- The thumb of a prosthetic hand swings on this pivot, which also ties the hand's upper frame to its base.
- Datum: top of the base, on the pivot's axis; z up.
- Base: 4.2 mm thick, tapped M3 right through.
- Cam: 6.1 mm bore, z 0.1 to 3.1. Thumb bracket: 6 mm bore, z 3.1 to 19.8. Both turn 68° together and need about 0.2 mm of end play.
- Upper frame: a lug 5 mm thick, with its seat at z 36.3, an 8.4 mm recess round that seat and a 3.4 mm hole. It is fitted last, from above.
- Loads: 195 N push when the hand is leaned on, 175 N pull from a carried bag. The thumb's pinch adds up to 4.1 N·m of tilt about the datum.
- 100 a year.

The bolt is pivot, strut and tie at once. It is turned in stainless 303, which needs no plating on the bearing surface.

- **Lower end:** about 3 mm of M3 thread, six turns, holds in the base, and the 6 mm shoulder seats on its top. A 2.3 mm relief lets the shoulder seat fully. It is the thinnest section: 175 N / 4.2 mm² = 42 MPa.
- **Bearing:** 5.97 mm in diameter, for a running fit in the bracket.
- **Column:** above the bracket the bolt grows to 8 mm. The step keeps the bracket down with 0.1 mm to spare, and the wide end gives the frame a firm seat.
- **Bending:** the pinch puts 4.1 N·m / 36.3 mm = 113 N on the upper seat. At the step, 16.4 mm below, that is 1.9 N·m, or 89 MPa in the 6 mm section. Holding both ends matters here.
- **Upper end:** two flats, 7 mm apart, take a spanner before the frame goes on. An M3 thread, 6 mm deep, takes the frame's screw.

The model, in FreeCAD:

```python
"""Thumb bolt. A shoulder pivot: the thumb swings on it, and it ties the upper frame to the base.
The brief's datum, the top of the base, is at z 8.7 here."""

import FreeCAD as App
import Part
from FreeCAD import Vector

RUNNING = 0.03  # comes off a turned shaft
FIT = 0.2  # a free fit
LEAD_IN = 0.3
PITCH = {2: 0.4, 2.5: 0.45, 3: 0.5, 4: 0.7, 6: 1}
BASE_Z = (4.5, 8.7)
BRACKET_Z = (11.8, 28.5)
BOLT_D = 6
BOLT_HEAD = 8
BOLT_FLATS = (7, 4)
BOLT_TOP = 45
BOLT_THREAD = 3
BOLT_TIP, BOLT_RELIEF = BASE_Z[0] + FIT, (2.3, 0.9)


def turned(points):
    """Revolves an (r, z) outline about z."""
    points = [Vector(0, r, z) for r, z in points]
    face = Part.Face(Part.makePolygon(points + points[:1]))
    return face.revolve(Vector(0, 0, 0), Vector(0, 0, 1), 360)


def tapped(z, d, depth):
    """A blind tapped hole down from z, drilled two pitches deeper, with a drill's point."""
    drill = d - PITCH[d]
    bottom = z - depth - 2 * PITCH[d]
    return turned([
        (0, z),
        (d / 2, z),
        (d / 2, z - depth),
        (drill / 2, z - depth),
        (drill / 2, bottom),
        (0, bottom - 0.3 * drill),
    ])


thread_r = BOLT_THREAD / 2
relief_r = BOLT_RELIEF[0] / 2
shank_r = (BOLT_D - RUNNING) / 2
head_r = BOLT_HEAD / 2
head_z = BRACKET_Z[1] + 0.1

bolt = turned([
    (0, BOLT_TIP),
    (thread_r - LEAD_IN, BOLT_TIP),
    (thread_r, BOLT_TIP + LEAD_IN),
    (thread_r, BASE_Z[1] - BOLT_RELIEF[1]),
    (relief_r, BASE_Z[1] - BOLT_RELIEF[1]),
    (relief_r, BASE_Z[1]),
    (shank_r - 0.2, BASE_Z[1]),
    (shank_r, BASE_Z[1] + 0.2),
    (shank_r, head_z),
    (head_r, head_z),
    (head_r, BOLT_TOP - LEAD_IN),
    (head_r - LEAD_IN, BOLT_TOP),
    (0, BOLT_TOP),
])

for y in (-BOLT_FLATS[0] / 2 - BOLT_HEAD, BOLT_FLATS[0] / 2):
    corner = Vector(-BOLT_HEAD / 2, y, BOLT_TOP - BOLT_FLATS[1])
    bolt = bolt.cut(Part.makeBox(BOLT_HEAD, BOLT_HEAD, BOLT_FLATS[1], corner))

bolt = bolt.cut(tapped(BOLT_TOP, 3, 6))

result = bolt.removeSplitter()
Part.show(result)
```
